Each of a servo motor's twelve steel teeth needs its front end covered, so that the winding neither touches the steel nor slides off: 360,000 pieces a year. Measured from the motor axis, with the tooth's end face as height zero, the tooth is 5 mm wide from 19.9 to 32.8 mm and has a 1.5 mm hole and a 1.9 x 1.5 mm slot at 35.2 mm, 3 mm to either side; slot liners stand 1.5 mm high beside it, the coil rises to 4.7 mm at its inner end and 8 mm at its outer end within a 30° sector, and the stator bore is 37 mm across. The same shape must serve the rear end, where 1 mm pins at 34.7 mm, 4.3 mm to either side, take the wire's ends 5.8 mm up; the winding may reach 130 °C, and resin is moulded round everything.

The cap is a saddle between two cheeks, injection moulded in glass-filled PBT, which insulates and bears 130 °C. The saddle is 2.3 mm high: 1.5 mm of straight side for the liners to lap, then a 0.8 mm radius, so that the wire doesn't turn over a sharp edge.

The cheeks follow the coil, 4.7 mm high inside and 8 mm outside, so the last layers can't slip off. Both stay inside the 30° sector, and the inner one starts at 18.9 mm radius, 0.4 mm behind the stator bore.

Two pegs, 1.46 mm thick and 2.5 mm long, place the cap; the coil then holds it down, so it needs no clip. Two posts, 2.8 mm square, give the rear pins their footing. They end 4.2 mm up, below the wrapped wire, and the outer cheek is open above them so that the wire runs straight out. At the front the posts carry nothing, but one shape does for both ends.

The model, in FreeCAD:

```python
"""Front insulator."""

import FreeCAD as App
import Part
from FreeCAD import Vector
from math import radians, tan

TEETH = 12
BORE_R = 18.5
SHOE_X = 19.9
YOKE_X = 32.8
TOOTH_W = 5
PEG_D = 1.5
PEG_X = 35.2
PEG_Y = 3
LAP = 1.5
SADDLE_R, CHEEK, INNER_CHEEK, OUTER_CHEEK, POST_W, POST_H = 0.8, 0.85, 4.7, 8, 2.8, 4.2
COIL_GAP = 0.6
PIN_X = 34.7
PIN_Y = 4.3
HALF_PITCH = 180 / TEETH
SADDLE = LAP + SADDLE_R


def half_width(x):
    """How far a coil may reach to each side of its tooth."""
    return x * tan(radians(HALF_PITCH)) - COIL_GAP / 2


def make_block(x, y, length, width, height, z=0):
    """A box centred on (x, y) that stands on z."""
    return Part.makeBox(length, width, height, Vector(x - length / 2, y - width / 2, z))


def make_front_insulator():
    """Caps one end of a tooth, which lies below z = 0; two pegs locate it, and the coil holds it."""
    saddle = make_block((SHOE_X + YOKE_X) / 2, 0, YOKE_X - SHOE_X, TOOTH_W, SADDLE)
    top_sides = [
        e for e in saddle.Edges
        if abs(e.CenterOfMass.z - SADDLE) < 1e-6 and abs(abs(e.CenterOfMass.y) - TOOTH_W / 2) < 1e-6
    ]
    saddle = saddle.makeFillet(SADDLE_R, top_sides)

    # the inner cheek shuts off on the stator mould's mandrel
    depth = 2.5
    wide = half_width(SHOE_X) - 0.5
    narrow = wide - depth / tan(radians(60))
    profile = Part.makePolygon([
        Vector(SHOE_X, -wide, 0),
        Vector(SHOE_X, wide, 0),
        Vector(SHOE_X - depth, narrow, 0),
        Vector(SHOE_X - depth, -narrow, 0),
        Vector(SHOE_X, -wide, 0),
    ])
    inner_cheek = Part.Face(profile).extrude(Vector(0, 0, INNER_CHEEK))
    mandrel = Part.makeCylinder(BORE_R + 0.4, INNER_CHEEK + 2, Vector(0, 0, -1))
    mandrel.rotate(Vector(0, 0, 0), Vector(0, 0, 1), 180)  # keeps the seam off the cheek
    inner_cheek = inner_cheek.cut(mandrel)

    outer_cheek = make_block(YOKE_X + CHEEK / 2, 0, CHEEK, 2 * half_width(YOKE_X) - 1, OUTER_CHEEK)
    posts = []
    pegs = []
    for side in (-1, 1):
        posts.append(make_block(PIN_X, side * PIN_Y, POST_W, POST_W, POST_H))
        outer_cheek = outer_cheek.cut(
            make_block(PIN_X, side * PIN_Y, 2 * POST_W, POST_W, OUTER_CHEEK, POST_H)
        )
        posts.append(make_block(PIN_X, side * PEG_Y, POST_W, 2, 1))
        pegs.append(Part.makeCylinder(PEG_D / 2 - 0.02, 2.5, Vector(PEG_X, side * PEG_Y, -2.5)))

    cap = saddle.multiFuse([inner_cheek, outer_cheek] + posts).removeSplitter()
    return cap.multiFuse(pegs).removeSplitter()


result = make_front_insulator()
Part.show(result)
```
